To know where its steered wheel points, a pallet truck reads the steering ring with a multi-turn encoder, and this gear connects the two. The ring has 110 teeth of module 2.5, 20° pressure angle, and is 20 mm wide; the encoder's axis is 165 mm from the ring's. The encoder's 10 mm shaft hangs past the ring and ends 6 mm below its lower face. A sunk flat, 1 mm deep and 5 mm long, is centred 5 mm from the shaft's end, for an M4 x 8 set screw. The only load is the encoder's own friction, but the gear must neither slip round nor drop off over years of vibration. Yearly quantity: 200.

With module and centres given, the gear has 22 teeth and turns five times per turn of the ring. Steering through 180° is therefore 2.5 turns, which the multi-turn encoder can count.

Load is negligible, so 12 mm of face is enough. It sits 4 mm inside both faces of the ring, and height errors don't take it out of mesh.

The set screw needs steel around it, and a hole through the teeth would spoil them. A hub 26 mm across and 10 mm long goes below the teeth, flush with the shaft's end, with an M4 thread at half its length, facing the flat. Its wall of 8 mm holds most of the screw. Seated in the sunk flat, the screw both turns the gear and carries it. Backing out by 1 mm, less than one and a half turns, would free the gear, so the screw goes in with thread lock.

I turn and ream it from C45 bar, hob and tap it, and blacken it against rust.

CAD program (CadQuery, mm):

```python
"""Encoder gear; z = 0 is the underside of its teeth, 4 mm above the ring's lower face."""

from math import acos, cos, degrees, radians, sin, tan
import cadquery as cq

MODULE = 2.5
PINION_TEETH = 22
BACKLASH = 0.22
ENCODER_SHAFT = 10


def polar(radius, angle):
    return radius * cos(radians(angle)), radius * sin(radians(angle))


def gear_outline(teeth):
    """Involute spur teeth, 20 degrees, with a tooth on +x."""
    pitch_r = MODULE * teeth / 2
    base_r, root_r, tip_r = pitch_r * cos(radians(20)), pitch_r - 1.25 * MODULE, pitch_r + MODULE
    involute = lambda r: degrees(tan(acos(base_r / r)) - acos(base_r / r))
    half = lambda r: 90 / teeth - degrees(BACKLASH / 2 / pitch_r) + involute(pitch_r) - involute(max(r, base_r))
    outline = cq.Workplane("XY").moveTo(*polar(root_r, -half(root_r)))
    for k in range(teeth):
        mid = 360 * k / teeth
        outline = (
            outline.lineTo(*polar(base_r, mid - half(base_r)))
            .threePointArc(polar(pitch_r, mid - half(pitch_r)), polar(tip_r, mid - half(tip_r)))
            .threePointArc(polar(tip_r, mid), polar(tip_r, mid + half(tip_r)))
            .threePointArc(polar(pitch_r, mid + half(pitch_r)), polar(base_r, mid + half(base_r)))
            .lineTo(*polar(root_r, mid + half(root_r)))
            .threePointArc(
                polar(root_r, mid + 180 / teeth), polar(root_r, mid + 360 / teeth - half(root_r))
            )
        )
    return outline.close()


ENCODER_GEAR_W = 12
ENCODER_HUB = (26, 10)


def make_encoder_gear():
    hub, length = ENCODER_HUB
    return (
        gear_outline(PINION_TEETH)
        .extrude(ENCODER_GEAR_W)
        .union(cq.Workplane("XY").circle(hub / 2).extrude(-length))
        .faces(">Z")
        .workplane(origin=(0, 0, 0))
        .hole(ENCODER_SHAFT)
        .cut(cq.Workplane("YZ", origin=(0, 0, -length / 2)).circle(4 / 2).extrude(hub))
    )


result = make_encoder_gear()
```
